- Connects a humanoid's foot to its ankle so that the foot can roll ±35°.
- Datum: the roll axis, running fore and aft, at the middle of this part; in mm.
- Rear: a drive's output disc, Ø22, faces rearward 39.7 behind the datum. It has four M2 threads on a Ø16 circle and a sunk centre screw.
- Front: a pivot face 39.3 ahead carries a fixed journal of Ø7.7, 2.7 long, on the same axis.
- Sole sheet: its top lies 28.5 below the axis. Flush M2 screws come up through it at ±6 across and ±20 fore and aft; the threads belong to this part.
- The ankle's parts swing between the two ends and reach 24 below the axis.
- Load: 16 N when the robot stands on one foot, 1.8 N·m at stall; hard steps.
- 1,000 a year, used indoors.

The foot has to hang from two points 79 mm apart and leave the space between them free. That makes a wide U: a web on the sole and a cheek at each end. I fold it from 1.5 mm 5052-H32. The web's upper face lies 27 mm below the axis, 3 mm under the swinging ankle.

The rear cheek takes the disc's four screws. The front cheek's 8 mm eye runs on the journal, with 0.4 mm of play to the pivot face.

On one foot, with the weight over the web's middle, each cheek carries about 8 N. If the floor pushes only there, and I ignore the help of the sole, the web sees about 50 MPa beside its windows. That leaves room for hard steps. Four clinch nuts take the sole's screws, so the sole can be changed from below. Both cheeks have a window of 7.5 × 10.4 mm.

CAD program (FreeCAD, mm):

```python
"""Ankle yoke. The origin is the brief's datum; x points down, and z forward along the roll axis."""

import math

import FreeCAD as App
import Part
from FreeCAD import Vector

T = 1.5
BEND_R = T  # every inner radius is one thickness
M2_CLEAR = 2.2
CLINCH_D = 4.2  # the seat of a self-clinching nut, M2 or M3; its centre stays 4.8 or more from a cut edge
FLANGE = 16
HORN_FACE = 21
HORN_PCD = 16
BOSS_FACE = 19.6
FORK, FORK_SHIFT = 20.5, 0.5  # half the inner width of a fork, and its middle toward the horn
EYE_R, EYE_D = 11, 8
STAND_OFF = 19.5
ANKLE_Z = 30
ROLL_BEHIND = STAND_OFF + T + FLANGE  # ankle roll servo behind the pitch axis
PIVOT_FACE = STAND_OFF + T
END_PLAY = FORK - FORK_SHIFT - BOSS_FACE
ANKLE_FORK = (ROLL_BEHIND + HORN_FACE + PIVOT_FACE + END_PLAY) / 2
FOOT_SCREWS = [(u, v) for u in (-6, 6) for v in (-20, 20)]


def window(size, centre, depth, r=0.8):
    """A cutter for a rounded window; its edges of length depth are rounded."""
    box = Part.makeBox(*size, centre - Vector(*size) / 2)
    return box.makeFillet(r, [e for e in box.Edges if abs(e.Length - depth) < 1e-6])


HORN_SCREWS = [(HORN_PCD / 2 * u, HORN_PCD / 2 * v) for u, v in ((1, 0), (0, 1), (-1, 0), (0, -1))]


def horn_holes(half):
    """The eye that takes a horn's four screws, or an idler bush."""
    holes = [(EYE_D, 0, 0)] + [(M2_CLEAR, u, v) for u, v in HORN_SCREWS]
    return [Part.makeCylinder(d / 2, 2 * half, Vector(u, v, -half)) for d, u, v in holes]


def channel(x, half):
    """The web, whose inner face lies at x, with the bends along both its long edges."""
    bend_x, bend_z = x - BEND_R, half - BEND_R
    outer = BEND_R + T

    def point(px, pz):
        return Vector(px, -EYE_R, pz)

    def bend(r, side):
        c = r * math.sqrt(0.5)
        return Part.Arc(point(bend_x, side * (bend_z + r)),
                        point(bend_x + c, side * (bend_z + c)),
                        point(bend_x + r, side * bend_z)).toShape()

    edges = [
        bend(outer, -1),
        Part.makeLine(point(x + T, -bend_z), point(x + T, bend_z)),
        bend(outer, 1),
        Part.makeLine(point(bend_x, half + T), point(bend_x, half)),
        bend(BEND_R, 1),
        Part.makeLine(point(x, bend_z), point(x, -bend_z)),
        bend(BEND_R, -1),
        Part.makeLine(point(bend_x, -half), point(bend_x, -half - T)),
    ]
    return Part.Face(Part.Wire(edges)).extrude(Vector(0, 2 * EYE_R, 0))


def cheek(length, z):
    """A flange with a round end about the pitch axis."""
    a, b = Vector(0, -EYE_R, z), Vector(length, -EYE_R, z)
    c, d = Vector(length, EYE_R, z), Vector(0, EYE_R, z)
    edges = [
        Part.makeLine(a, b),
        Part.makeLine(b, c),
        Part.makeLine(c, d),
        Part.Arc(d, Vector(-EYE_R, 0, z), a).toShape(),
    ]
    return Part.Face(Part.Wire(edges)).extrude(Vector(0, 0, T))


x = ANKLE_Z - 2 * T
yoke = channel(x, ANKLE_FORK).multiFuse([
    cheek(x - BEND_R, ANKLE_FORK),
    cheek(x - BEND_R, -ANKLE_FORK - T),
]).removeSplitter()

# web
cutters = [Part.makeCylinder(CLINCH_D / 2, 3 * T, Vector(x - T, u, v), Vector(1, 0, 0)) for u, v in FOOT_SCREWS]
cutters += [window((3 * T, 7, 10), Vector(x + T / 2, 0, s * 9), 3 * T) for s in (-1, 1)]

# cheeks
reach = ANKLE_FORK + 2 * T
cutters += horn_holes(reach)
cutters.append(window((7.5, 10.4, 2 * reach), Vector(16, 0, 0), 2 * reach))

result = yoke.cut(cutters)
Part.show(result)
```
